Two motor leads, each 1.2 mm thick, leave a toy's gear motor side by side through a notch in its plastic wall, and children will tug at them. This piece fills the notch, protects the leads from its edges and keeps them from sliding. The wall is 1.5 mm thick. The notch is 4.4 mm wide at its floor and 3 mm high, its sides lean outward by 3.5 degrees, and the next case part closes it on top. Inside, wall and floor meet in a 0.75 mm radius. The works fits 20,000 a year before the case is closed.

A soft piece can grip the leads and fill the notch at once, so I press it in EPDM rubber, which ages well indoors.

Its neck has the notch's own leaning outline and is 1.55 mm long, just over the wall's thickness. A lip 0.9 mm thick on each face stops it from being pulled through. The lips reach 0.7 to 0.8 mm past the notch at the sides only: below there is the floor, and above the other case part closes down. Their lower corners are cut away, because a square lip would ride on the radius between wall and floor and hold the grommet off its seat.

One slot takes both leads. It measures 2.2 × 1.0 mm where the pair needs 2.4 × 1.2 mm, so the rubber squeezes them. How hard a tug that holds is to be tested.

CAD program (build123d, mm):

```python
"""Grommet. Fills a lead notch; z runs outward through the wall from its inner face, y along the motor's axis."""

import math
from build123d import *

DRAFT = 0.6  # degrees, on moulded walls
SHUT_OFF = 3.5  # degrees, where the halves of a mould close on each other
FLOOR_R = 0.75
CASE_WALL = 1.5
NOTCH_W, NOTCH_H = 4.4, 3
WIRE = 1.2
GROMMET_LIP, GROMMET_NECK, GROMMET_SLOT = 0.9, CASE_WALL + 0.05, (2 * WIRE - 0.2, WIRE - 0.2)  # the slot grips the leads


def slope(height, degrees=DRAFT):
    """How far a drafted wall leans over that height."""
    return height * math.tan(math.radians(degrees))


def level(z):
    return Plane.XY.offset(z)


def notch_outline(bottom, top, play=0):
    """A lead notch between two heights, as seen along the case; its sides lean."""
    half = lambda z: NOTCH_W / 2 + slope(z - CASE_WALL, SHUT_OFF) - play
    with BuildSketch() as sketch:
        Polygon((-half(bottom), bottom), (half(bottom), bottom), (half(top), top), (-half(top), top), align=None)
    return sketch.sketch


half, top = NOTCH_W / 2, NOTCH_H / 2
lip = [(half - 0.1, -top), (half - 0.1, FLOOR_R - top), (half + GROMMET_LIP, FLOOR_R + GROMMET_LIP - top), (half + GROMMET_LIP, top)]  # clears the round corner at the floor
with BuildPart() as part:
    extrude(Pos(0, -CASE_WALL - top) * notch_outline(CASE_WALL, CASE_WALL + NOTCH_H), GROMMET_NECK)
    with BuildSketch(level(-GROMMET_LIP), level(GROMMET_NECK)):
        Polygon(*lip, *[(-x, y) for x, y in lip[::-1]], align=None)
    extrude(amount=GROMMET_LIP)
    with BuildSketch(level(-GROMMET_LIP)):
        SlotOverall(*GROMMET_SLOT)
    extrude(amount=GROMMET_NECK + 2 * GROMMET_LIP, mode=Mode.SUBTRACT)

result = part.part
```
